Twenty-four loose fingers in a ring form one plug-in contact of a 12 kV, 630 A breaker; six rings make a set. Design the finger. Radii are from the ring's axis, heights from the end of the lower conductor.

- Lower conductor: 25.4 mm round, ending at 0.
- Fixed contact from above: 35 mm round, nose at 14 to 24 mm, up to 1.5 mm aside.
- Cage: a 3.04 mm disc on the conductor's end, radius 24 mm, with 24 slots 3.06 mm wide whose roots lie at radius 18.5 mm. It must hold the fingers when unplugged.
- Garter springs: coil 4.5 mm. One pair is centred at −18 mm, one at +26 mm, both at radius 25 mm when plugged in. Each pair gives 39 N a finger.
- Surrounding well: radius 29 mm, from −29 to +45 mm.
- Current: 26 A steady, 2.6 kA at a fault's peak.
- 21,600 a year.

Each finger must touch two different diameters and follow a contact that stands aside, so it is a rocker: a rounded heel at radius 12.7 mm and a rounded throat at 15.75 mm. The 35 mm contact spreads the throat by 1.75 mm, which keeps the springs working.

It is cut flat from 2.66 mm copper, so the whole profile, with notch and spring seats, comes from one cut. Round the 25.4 mm conductor there are 3.3 mm for each finger, which leaves a gap between neighbours. Tumbling removes the burrs; 8 µm of silver keeps both touching faces conductive.

The finger is 65 mm long, from −26 to +39 mm, inside the well. Its mouth opens to radius 19.5 mm, 2 mm beyond the contact, and so catches one that is 1.5 mm aside. Below the throat it bows out to 21 mm to clear the nose. A 3.44 mm notch hangs it on the cage with 0.4 mm of play, enough to rock.

The model, in build123d:

```python
"""Tulip contact. One finger, by radius and height over the conductor's end. It rocks on its heel; the notch hangs it on the cage."""

from build123d import *

def both(half, middle=0):
    return middle - half, middle + half


T3 = 3.04
BAR25 = 25.4
FINGER_T = 2.66
FINGER_ENDS = (-26, 39)
THROAT_D, THROAT_Z, MOUTH_D, HEEL_Z = 31.5, 26, 39, -18  # at rest on the cage
CAGE_ROOT = 18.5
CAGE_T = T3
CAGE_PLAY = 0.4
GARTER_R, GARTER_COIL = 25, 4.5  # two of 75 N over the heels and two over the throat: 39 N on each end of a finger
THROAT_SPRING_R = GARTER_R - (35 - THROAT_D) / 2  # until the fixed contact spreads it
BOW_RS, BOW_ZS = (21, 26), (8.4, 12)  # the fingers bow out, clear of the fixed contact's nose


def outline(points):
    """A face through corners (x, y), or (x, y, radius) where they are rounded."""
    if sum(a[0] * b[1] - b[0] * a[1] for a, b in zip(points, [*points[1:], points[0]])) < 0:
        points = points[::-1]
    face = Face(Wire.make_polygon([p[:2] for p in points]))
    for p in points:
        if len(p) > 2 and p[2]:
            face = face.fillet_2d(p[2], [face.vertices().sort_by_distance((p[0], p[1], 0))[0]])
    return face


def prism(shape, z0, z1, mode=Mode.ADD, plane=Plane.XY):
    """Extrudes corners or a face from z0 to z1 along the plane's normal."""
    face = outline(shape) if isinstance(shape, list) else shape
    extrude(plane.offset(z0) * face, amount=z1 - z0, dir=plane.z_dir, mode=mode)


(foot, tip), heel, throat, inner, half = FINGER_ENDS, BAR25 / 2, THROAT_D / 2, CAGE_ROOT - 3.5, GARTER_COIL / 2
(under, over), (hollow, back) = both((CAGE_T + CAGE_PLAY) / 2, CAGE_T / 2), BOW_RS
seat = lambda r, z: [(r, z + half + 3.3), (r - half, z + half + 1), (r - half, z + half - 1), (r - 1, z), (r - half, z - half + 1), (r - half, z - half - 1)]
with BuildPart() as part:
    prism([(heel + 2.5, foot), (heel, HEEL_Z - 2, 4), (heel, HEEL_Z + 2, 4), (inner, HEEL_Z + 9), (inner, under), (CAGE_ROOT, under), (CAGE_ROOT, over), (inner, over),
           (inner, over + 2), (hollow, BOW_ZS[0]), (hollow, BOW_ZS[1], 4), (throat, THROAT_Z - 2, 4), (throat, THROAT_Z + 2, 4), (MOUTH_D / 2, tip, 1),
           (THROAT_SPRING_R, tip, 1), *seat(THROAT_SPRING_R, THROAT_Z), (back, BOW_ZS[1] + 4, 4), (back, over),
           *seat(GARTER_R, HEEL_Z), (GARTER_R, HEEL_Z - half - 3.3), (GARTER_R, foot, 1)], *both(FINGER_T / 2))

result = part.part
```
